Design the only power source of a clockwork walking robot. It is wound by a key and should give at least 70 N·mm after nearly 7 turns from run down.

Its inner end holds in a drum of 7.6 mm diameter, in a slit 1.5 mm wide that starts 2.2 mm from the axis and is open at one end. The slit's middle line passes 0.4 mm beside the axis, on the side away from which the strip turns out of it. The drum has 10.3 mm of length between a flange and the motor plate. The outer end holds on a fixed round post of 2.4 mm diameter, 17.4 mm from the axis. Other posts and shafts leave a free radius of 16 mm all round.

Users will overwind it with 0.34 N·m. There is no other winding stop, so neither end may let go. It is slid onto drum and post endways, as the last part before the motor is closed, and gets one drop of oil. Yearly need: 30,000.

Torque, turns and a free radius of 16 settle the strip. It is hardened spring steel, 0.2 × 9.525 (3/8 inch) and about 730 long, coiled from the inner end outward.

Seven turns give E·I·θ/L = 206,000 × 0.00635 × 44/730 = 79 N·mm. The bending stress is then 79/0.0635 = 1,240 MPa, which calls for hardened strip. The width leaves about 0.4 at each end of the drum.

Run down, the coil is about 14 in radius and clears the other posts. Fully wound it lies solid on the drum: √(3.8² + 730 × 0.2/π) = 7.8 radius, about 20 layers against 13 when run down. That difference is the 7 turns, and the solid coil is the stop.

The inner end is a short hook for the slit. It lies on the slit's middle line, where the corner of the slit's wall is 0.64 from the bend's centre and the strip's inner face 0.8, so it clears by 0.16. With the hook 0.55 nearer that wall, the bend cuts into the drum: the corner is then 1.03 from the bend's centre, and misses by 0.23. The outer end curls round the post, and its tip is tucked under its own first turn, so overwinding only draws it tighter. The pull there is 340/7.8 = 44 N, or 23 MPa in the strip.

The model, in CadQuery:

```python
"""Mainspring."""

import math
import cadquery as cq

DISC_D = 18
AXLE = (-11.9, DISC_D / 2)  # y, z
KEY_ANGLE = -57
POST_D = 2.4
MAIN_MODULE = 0.6
CLOSER = 0.05  # shafts stand this much closer than their pitch circles: the teeth push them apart through their play
MAIN_TEETH = 50
PINION_TEETH = 10
DRUM_SLIT_R = 2.2
DRUM_SLIT_SIDE = 0.4  # the slit's middle line passes this far beside the axis
SPRING_T, SPRING_W, SPRING_R, SPRING_STEP, SPRING_HALF_TURNS, SPRING_BEND = 0.2, 9.525, 4.1, 0.4, 25, 0.9  # 3/8 inch strip
EYE_GAP, EYE_TUCK = 0.04, 120  # the eye's end is tucked under its own first turn, so that overwinding only draws it tighter


def polar(centre, distance, degrees):
    return (centre[0] + distance * math.cos(math.radians(degrees)), centre[1] + distance * math.sin(math.radians(degrees)))


def bearing(a, b):
    return math.degrees(math.atan2(b[1] - a[1], b[0] - a[0]))


MAIN_CENTRES = MAIN_MODULE * (MAIN_TEETH + PINION_TEETH) / 2 - CLOSER
KEY = (0, AXLE[1] + math.sqrt(MAIN_CENTRES**2 - AXLE[0] ** 2))
SPRING_POST = (12.5, 34.5)


def ribbon(moves, thick, start=(0, 0), heading=0):
    """The edge view of a bent strip. moves: lengths and (angle, radius) along its middle."""
    sides, point = ([], []), start
    for move in moves:
        if isinstance(move, tuple):
            angle, radius = move
            hand = math.copysign(90, angle)
            centre = polar(point, radius, heading + hand)
            steps = [(polar(centre, radius, heading - hand + angle * k / 2), heading + angle * k / 2) for k in range(3)]
        else:
            steps = [(point, heading), (polar(point, move, heading), heading)]
        for side, across in zip(sides, (90, -90)):
            side.append([polar(p, thick / 2, h + across) for p, h in steps])
        point, heading = steps[-1]
    end = [sides[0][-1][-1], sides[1][-1][-1]]
    back = [spots[::-1] for spots in reversed(sides[1])]
    outline = cq.Workplane("XY").moveTo(*sides[0][0][0])
    for spots in sides[0] + [end] + back:
        outline = outline.threePointArc(*spots[1:]) if len(spots) == 3 else outline.lineTo(*spots[1])
    return outline.close()


def spring_path():
    """Start, heading and moves of the run-down spring: hook in the drum, half turns that grow, tail, eye round the post."""
    post = (SPRING_POST[0] - KEY[0], SPRING_POST[1] - KEY[1])
    post = polar((0, 0), math.hypot(*post), bearing((0, 0), post) - KEY_ANGLE)
    start = (DRUM_SLIT_R + 0.1, DRUM_SLIT_SIDE)  # on the slit's middle line, so that the bend clears the corner of its wall
    knee = math.sqrt((SPRING_R - SPRING_BEND) ** 2 - (SPRING_BEND - start[1]) ** 2)
    heading = math.degrees(math.atan2(start[1] - SPRING_BEND, knee)) - 90
    moves, centre, radius = [knee - start[0], (heading, SPRING_BEND)], (0, 0), SPRING_R
    for _ in range(SPRING_HALF_TURNS):
        moves.append((-180, radius))
        heading -= 180
        centre, radius = polar(centre, SPRING_STEP, heading - 90), radius + SPRING_STEP
    curl = (SPRING_T + EYE_GAP) / 2
    eye = (POST_D + SPRING_T) / 2 + EYE_GAP + 2 * curl
    span = math.dist(centre, post)
    leave = bearing(centre, post) - math.degrees(math.asin((radius - eye) / span))
    return start, 0, moves + [(-((heading - leave) % 360), radius), math.sqrt(span**2 - (radius - eye) ** 2), (-180, eye), (-180, eye - curl), (-EYE_TUCK, eye - 2 * curl)]


start, heading, moves = spring_path()
spring = ribbon(moves, SPRING_T, start, heading).extrude(SPRING_W).translate((0, 0, -SPRING_W / 2))

result = spring
```
